- Socket on a pool cleaner's rear wall for a charger's magnetic plug: 25.2 V, 2.5 A.
- Datum: middle of the mounting face on the wall's outside; x along the wall, z outward.
- Wall: 2.8 thick, holes of 3.8 at x ±38 for 2.9 screws from inside, and a 15 hole at the middle for a 5 mm lead.
- Contact studs: four, at x ±6 and ±18. Shank 4 across and 7.5 long, knurled; head 7 across and 1.6 high.
- Magnets: two discs 10 × 3, at x ±28.5, of opposite poles. They hold the plug with about 14 N and must stay dry.
- The plug must enter one way round only; its outline will follow this part.
- The lead's splices are sealed in resin behind the studs.
- The deck above overhangs the wall by 19 and should cover the socket.
- Sun, chlorinated water, 20,000 a year.

Contacts, magnets and splices all need insulation and a dry back, so the block is a cup in ASA, injection moulded, that opens toward the wall and is filled with resin.

It is 92 × 24 mm at the wall and 18 mm high, just inside the deck's overhang. The studs' floor lies 4 mm below the rim, so the rim guides the plug and shields the contacts. A rib 12 mm off the middle lets the plug in one way only, since a reversed plug would swap the poles.

The magnets sit in pockets from behind, under 1.5 mm of plastic. Water can't reach them, and the gap is still small enough for a useful pull.

The studs press into 3.92 mm holes with deeper bosses round them, which give the knurl something to bite. Two screw bosses at ±38 mm have blind holes 10.5 mm deep, so the fixing opens no path to the front.

CAD program (build123d, mm):

```python
"""Charging block. The socket for the charger's magnetic plug: the shroud guides it, a key off the middle lets it in one way round only,
and two magnets of opposite poles hold it on the studs with about 14 N. Origin on the rear wall's outside."""

import math
from build123d import *

SIDES = (-1, 1)
DRAFT = 1
LEAST_DRAFT = 0.6
MID_PILOT = 2.2
MID_BOSS = 6.4
CHARGE_PINS = (-18, -6, 6, 18)
CHARGE_SCREW = 38
CHARGE_DEPTH = 14
SHROUD_HIGH, SHROUD_KEY, MAGNET_X, MAGNET_D, MAGNET_T, MAGNET_Z = 4, 12, 28.5, 10, 3, 9.5


def tan(degrees):
    return math.tan(math.radians(degrees))


def outline(points, plane=Plane.XY):
    """A face through corners (u, v) or (u, v, radius)."""
    face = Face(Wire.make_polygon([p[:2] for p in points]))
    for p in points:
        if len(p) > 2 and p[2] > 0:
            face = face.fillet_2d(p[2], [min(face.vertices(), key=lambda v: math.hypot(v.X - p[0], v.Y - p[1]))])
    return plane * face


def oblong(x0, x1, y0, y1, r=0, z=0):
    return outline([(x0, y0, r), (x1, y0, r), (x1, y1, r), (x0, y1, r)], Plane.XY.offset(z))


def block(x0, x1, y0, y1, z0, z1, r=0, draft=0):
    """A block that has these sizes at z0 and narrows toward z1 by the draft; a negative draft widens it."""
    if draft < 0:
        g = abs(z1 - z0) * tan(-draft)
        return block(x0 - g, x1 + g, y0 - g, y1 + g, z1, z0, r + g if r else 0, -draft)
    face = oblong(x0, x1, y0, y1, r, z0)
    if not draft:
        return Solid.extrude(face, (0, 0, z1 - z0))
    return Solid.extrude_taper(face if z1 > z0 else -face, (0, 0, z1 - z0), draft)


def post(d, z0, z1, at=(0, 0), draft=0):
    """A round post, d across at z0, that narrows toward z1 by the draft."""
    plane, high = Plane((*at, z0), z_dir=(0, 0, z1 - z0)), abs(z1 - z0)
    return Solid.make_cone(d / 2, d / 2 - high * tan(draft), high, plane) if draft else Solid.make_cylinder(d / 2, high, plane)


def pilot(d, z0, z1, at=(0, 0)):
    """A screw's pilot hole, d across at half its depth, with a lead-in at z0."""
    lead, taper = math.copysign(0.4, z1 - z0), abs(z1 - z0) / 2 * tan(LEAST_DRAFT)
    return Pos(*at) * turned([(0, z0), (d / 2 + 0.4, z0), (d / 2 + taper, z0 + lead), (d / 2 - taper, z1), (0, z1)])


def turned(points):
    """Corners (r, z) or (r, z, radius) revolved about z."""
    return Solid.revolve(outline(points, Plane.XZ), 360, Axis.Z)


def charging_room():
    """The cup's room, round the bosses of its screws and studs."""
    floor = CHARGE_DEPTH - 2.3
    bosses = [*(post(MID_BOSS, 0, floor + 1, (s * CHARGE_SCREW, 0), -DRAFT) for s in SIDES), *(post(8, floor - 2.2, floor + 1, (x, 0), -DRAFT) for x in CHARGE_PINS)]
    seats = [post(MAGNET_D + 0.2, floor - 1, MAGNET_Z + MAGNET_T, (s * MAGNET_X, 0)) for s in SIDES]
    return block(-43.6, 43.6, -9.6, 9.6, 0, floor, 4.6, 2).cut(*bosses).fuse(*seats)


top, rim = CHARGE_DEPTH, CHARGE_DEPTH + SHROUD_HIGH
with BuildPart() as part:
    add(block(-46, 46, -12, 12, 0, rim, 7, 2))
    fillet(part.edges().group_by(Axis.Z)[-1], 1)
    add(block(-43, 43, -9, 9, rim, top, 4.2, 2).cut(block(SHROUD_KEY - 1.2, SHROUD_KEY + 1.2, 5, 11, top, rim, draft=2)), mode=Mode.SUBTRACT)
    add(charging_room(), mode=Mode.SUBTRACT)
    add([pilot(MID_PILOT, 0, 10.5, (s * CHARGE_SCREW, 0)) for s in SIDES], mode=Mode.SUBTRACT)
    add([Pos(x, 0) * turned([(0, 0), (1.96, 0), (1.96, top - 0.3), (2.25, top), (0, top)]) for x in CHARGE_PINS], mode=Mode.SUBTRACT)

result = part.part
```
